The screw that sets a pedal's release tension must click four times a turn and not drift, and this piece under its head provides the clicks. It lies in a recess 8.2 mm across in an aluminium bar, with two opposite notches 2.4 wide and 11.6 over their ends; the screw's shank is 4.8, and under its 7.6 head stands a square 5.4 across flats, 0.3 high, with corners rounded at 0.3. Springs pull the head down with up to 140 N while the screw is turned and 240 N at most in riding, and the screw may lift no more than 0.2 mm at a click. It gets wet and muddy, and 400,000 are used a year.

The screw's square needs a seat that it can climb out of, and that wears slowly. I stamp a washer from C45 sheet, 0.76 thick, coin its face, then harden, temper and plate it with zinc.

Coining sinks a floor of 0.15, which leaves four raised pads opposite the square's flats. At rest the square sits on the floor between them. Turned, its edges meet ramps that follow them between 10 and 22 degrees, and lift the screw by 0.15, inside the 0.2 allowed. The square is 0.3 high, so the round head above it never rubs on the pads.

Two tabs 2 mm wide and 11 over their ends sit in the notches and stop the washer from turning with the screw. The 5 mm hole guides the shank with 0.2 of play.

CAD program (FreeCAD, mm):

```python
"""Tab washer."""

from math import cos, radians, sin

import FreeCAD as App
import Part
from FreeCAD import Vector

CLICK_AF = 5.4
CLICK_R = 0.3
CLICK_LIFT, CLICK_RAMP = 0.15, (10, 22)  # each ramp follows the square's edge between these angles of turn
TAB_WASHER_D, TAB_WASHER_T, TAB_WASHER_HOLE, TAB_SPAN, TAB_W = 7.6, 0.76, 5, 11, 2
CLICK_FLOOR = TAB_WASHER_T - CLICK_LIFT


def click_pads():
    """Four pads on the washer's coined floor, each with a ramp to either side."""
    outlines = []
    for z, turn in zip((CLICK_FLOOR, TAB_WASHER_T), map(radians, CLICK_RAMP)):
        nose, run = CLICK_AF / 2 / cos(turn), CLICK_AF / 2 + CLICK_R
        x, y = nose + run * sin(turn), run * cos(turn)
        points = [(nose, 0), (x, -y), (TAB_SPAN, -y), (TAB_SPAN, y), (x, y), (nose, 0)]
        outlines.append(Part.makePolygon([Vector(px, py, z) for px, py in points]))
    pad = Part.makeLoft(outlines, True)
    return [pad.rotated(Vector(0, 0, 0), Vector(0, 0, 1), angle) for angle in (0, 90, 180, 270)]


def tab_strip():
    """Round-ended strip that forms both tabs."""
    x, r = (TAB_SPAN - TAB_W) / 2, TAB_W / 2
    outline = Part.Wire([
        Part.LineSegment(Vector(-x, -r, 0), Vector(x, -r, 0)).toShape(),
        Part.Arc(Vector(x, -r, 0), Vector(x + r, 0, 0), Vector(x, r, 0)).toShape(),
        Part.LineSegment(Vector(x, r, 0), Vector(-x, r, 0)).toShape(),
        Part.Arc(Vector(-x, r, 0), Vector(-x - r, 0, 0), Vector(-x, -r, 0)).toShape(),
    ])
    return Part.Face(outline).extrude(Vector(0, 0, TAB_WASHER_T))


washer = Part.makeCylinder(TAB_SPAN, CLICK_FLOOR)
for pad in click_pads():
    washer = washer.fuse(pad)
washer = washer.removeSplitter()

face = Part.makeCylinder(TAB_WASHER_D / 2, TAB_WASHER_T).fuse(tab_strip()).removeSplitter()
corners = [
    e for e in face.Edges
    if e.BoundBox.ZLength > TAB_WASHER_T / 2 and abs(e.CenterOfMass.x) < TAB_WASHER_D / 2
]
face = face.makeFillet(0.4, corners)
face = face.cut(Part.makeCylinder(TAB_WASHER_HOLE / 2, TAB_WASHER_T))

result = washer.common(face).removeSplitter()
Part.show(result)
```
